The only earth connection of an alternator's voltage regulator runs from its circuit board to an M5 fixing screw, through a conductor moulded into the plastic plate. With the screw's centre as zero, the board joint is at x = -15.2, y = -11.3 mm, 0.15 mm below the conductor's underside, in a pocket that ends at y = -9.4; a mould pin that takes a 1.4 mm hole with a little play stands at the joint. The screw's 4,000 N clamps the conductor onto a metal bush, 9 mm outside with a mouth of 5.7 mm, and the housing leaves a 13 mm circle open above for the screw's head. It carries 5.5 A at up to 100 °C, and 100,000 are made yearly.

Both contacts lie at practically one level, so the part stays flat: 0.6 mm brass C260, cut in one stroke of a compound die and tinned for soldering and for a clean contact under the screw.

The eye is 13.6 mm across, so the plastic round the 13 mm opening holds its rim by 0.3 mm all round. Its 5.7 mm hole matches the bush's mouth. The screw presses it on the ring between 5.7 and 9 mm, 38 mm², with 4,000 / 38 = 105 MPa.

From the eye a strap leads to a tongue 3.6 mm wide that reaches 3.6 mm into the pocket. The tongue's 1.4 mm hole sits on the mould pin, and solder fills it later. Beside the hole (3.6 - 1.4) × 0.6 = 1.3 mm² of brass remains, or 4.2 A/mm² at 5.5 A.

The part in CadQuery (millimetres):

```python
"""Earth track. From the board to the contact eye, which the screw clamps on the bush.

The origin is the pocket's front left corner, on the plate's face; the screw's centre is at RIGHT_EAR.
"""

import cadquery as cq

PARTING = -2.4
BORE = 5.3  # the bush's bore: ISO 273 fine clearance for the M5 fixing screw
RIGHT_EAR = (26.8, 39.9)
POCKET_L = 30.5
TRACK_T = 0.6
TRACK_Z = PARTING - TRACK_T
TONGUE_L = 3.6
TONGUE_Y = POCKET_L - TONGUE_L
EARTH_X = (9.8, 13.4)
TONGUE_HOLE, PILOT_AT = 1.4, 1.7  # the hole in the tongue sits on a pin of the mould, and later takes the solder
EARTH_PILOT = (sum(EARTH_X) / 2, TONGUE_Y + PILOT_AT)
EARTH_RUN = [
    (25, 36.3, 0), (EARTH_X[0], 36.3, 2), (EARTH_X[0], TONGUE_Y, 0.5), (EARTH_X[1], TONGUE_Y, 0.5), (EARTH_X[1], 31.5, 0.4), (20, 31.5, 1), (25, 34.5, 0)]
BUSH_CHAMFER = 0.2
EYE_R, EYE_HOLE = 6.8, BORE + 2 * BUSH_CHAMFER


def outline(corners):
    """A flat strip from its corners and their radii."""
    shape = (
        cq.Workplane("XY", origin=(0, 0, TRACK_Z))
        .polyline([c[:2] for c in corners])
        .close()
        .extrude(TRACK_T)
    )
    for x, y, radius in corners:
        if radius:
            corner = cq.selectors.NearestToPointSelector((x, y, TRACK_Z + TRACK_T / 2))
            shape = shape.edges(corner).fillet(radius)
    return shape


eye = (
    cq.Workplane("XY", origin=(*RIGHT_EAR, TRACK_Z))
    .circle(EYE_R)
    .circle(EYE_HOLE / 2)
    .extrude(TRACK_T)
)
pilot = (
    cq.Workplane("XY", origin=(*EARTH_PILOT, TRACK_Z))
    .circle(TONGUE_HOLE / 2)
    .extrude(TRACK_T)
)

result = outline(EARTH_RUN).union(eye).cut(pilot)
```
